The mower's head rests on a ground roller, which turns on a fixed stub at each end. Please design the stub.

Datum: the roller's axis and its end face. A sealed 6204 bearing (20 mm bore, 14 mm wide, inner ring 28.6 mm outside) is pressed into the roller, flush with that face. The stub seats on a bracket 24 mm outside the face, and is held by one M12 × 25 bolt through the bracket's 8 mm plate.

The head is a weldment, so the distance between the brackets varies by up to 1 mm. The bearings must not be squeezed by it. At worst one end carries the head's whole load on the roller, 1.2 kN. The stub itself never turns. It works in mud and wet grass right at the ground. Quantity: 400 a year.

The stub is a stepped round piece, turned from C45 and zinc plated against the wet.

The journal is 19.98 mm, so the bearing's inner ring slides on it and finds its own place. The shoulder starts 0.5 mm outside the ring. With 0.5 mm at each end, the roller takes up the weldment's millimetre without loading the bearings sideways. The shoulder is 27 mm across, so it meets only the inner ring and not the seal.

From there the 27 mm body runs to the bracket. Bending is greatest at that seat: 1,200 N × 31 mm over 1,860 mm³, or 20 MPa. At the journal's root it is 13 MPa, with the bolt hole taken off. The wide seat also keeps the joint from rocking.

The M12 hole is 30 mm deep and ends inside the journal. The bolt fills 17 mm of it.

CAD program (build123d, mm):

```python
"""Roller stub. The bearing slides on it, to take up the welded head's width."""

import math
from build123d import *

LUG = 8
EDGE = 0.8  # lead-in on turned pieces
BALL_W = 14
JOURNAL_D = 19.98
AXLE_THREAD = 30
END_Y = 516  # from the head's middle to a bracket's outer face
END_PLAY = 1
ROLLER_HALF = 484


def toward(point, length, degrees):
    return (point[0] + length * math.cos(math.radians(degrees)), point[1] + length * math.sin(math.radians(degrees)))


def heading(a, b):
    return math.degrees(math.atan2(b[1] - a[1], b[0] - a[0]))


def outline(corners):
    """A face from corners (u, v) or (u, v, radius)."""
    spots, runs = [Vector(*c[:2]) for c in corners], []
    for k, corner in enumerate(corners):
        here, r = spots[k], corner[2] if len(corner) > 2 else 0
        back, on = (spots[k - 1] - here).normalized(), (spots[(k + 1) % len(spots)] - here).normalized()
        half = math.radians(back.get_angle(on)) / 2
        reach = r / math.tan(half)
        runs.append([here + back * reach, here + (back + on).normalized() * (r / math.sin(half) - r), here + on * reach] if r else [here])
    edges = []
    for run, following in zip(runs, runs[1:] + runs[:1]):
        edges += [Edge.make_three_point_arc(*run)] if len(run) == 3 else []
        edges += [Edge.make_line(run[-1], following[0])] if (run[-1] - following[0]).length > 1e-6 else []
    face = Face(Wire(edges))
    return face if face.normal_at().Z > 0 else -face


def half_section(corners, edge=EDGE):
    """The half section (r, z) of a turned piece. Outside corners are broken, except those that give their own radius."""
    area = sum(a[0] * b[1] - b[0] * a[1] for a, b in zip(corners, corners[1:] + corners[:1]))
    points = []
    for a, b, c in zip(corners[-1:] + corners, corners, corners[1:] + corners[:1]):
        turn = (heading(b, c) - heading(a, b) + 180) % 360 - 180
        sharp = len(b) == 2 and b[0] > 0 and turn * area > 0 and abs(turn) > 80 and min(math.dist(a[:2], b[:2]), math.dist(b[:2], c[:2])) > 2.4 * edge
        points += [toward(b, edge, heading(b, a)), toward(b, edge, heading(b, c))] if sharp and edge else [b]
    return Plane.XZ * outline(points)


reach = END_Y - LUG - ROLLER_HALF
with BuildPart() as stub:
    revolve(half_section([(0, -BALL_W), (JOURNAL_D / 2, -BALL_W), (JOURNAL_D / 2, END_PLAY / 2), (13.5, END_PLAY / 2), (13.5, reach), (6, reach), (6, reach - AXLE_THREAD), (0, reach - AXLE_THREAD)]))

result = stub.part
```
